- Pads the wrist in a safety loop, on which a falling user may hang with 500 N.
- The loop is webbing, 25 mm wide. Its lower end is a half circle of 30 mm inside radius, and straight sides run up from there for about 35 mm.
- The part lies against the webbing's inner face and must stay there.
- At least 250 mm of clear girth must remain in a loop that measures about 277 mm inside.
- Bare skin, sweat, disinfectant.
- 4,000 a year, two for each machine.

Under load the wrist presses into the lower half circle, so the padding goes there and nowhere else. It is a plain strip of padded cloth that follows the half circle and runs 14 mm up each side, about 118 mm in all. The top of the loop stays thin. The strip is sewn to the webbing, so that it cannot slide out of the half circle.

At 34 mm it is wider than the webbing and stands out 4.5 mm past each edge, so the webbing's edges cannot cut into the skin. These soft edges have no webbing behind them and carry next to nothing, so the pull spreads over about 54 x 25 mm, or 0.37 MPa.

The cloth is 3 mm thick. That takes roughly 9 mm from the loop's girth and leaves well over the 250 mm that a hand needs. A straight strip is cut without waste.

CAD program (CadQuery, mm):

```python
"""Wrist cuff."""

import cadquery as cq

WEB_T = 1.5
WRIST_R = 31
WRIST_H = 100
CUFF_W, CUFF_T, CUFF_LEG = 34, 3, 14

r, middle = WRIST_R - (WEB_T + CUFF_T) / 2, WRIST_R - WRIST_H
inner, outer = r - CUFF_T / 2, r + CUFF_T / 2
top = middle + CUFF_LEG

result = (
    cq.Workplane("XZ")
    .moveTo(outer, top)
    .lineTo(outer, middle)
    .threePointArc((0, middle - outer), (-outer, middle))
    .lineTo(-outer, top)
    .lineTo(-inner, top)
    .lineTo(-inner, middle)
    .threePointArc((0, middle - inner), (inner, middle))
    .lineTo(inner, top)
    .close()
    .extrude(CUFF_W / 2, both=True)
)
```
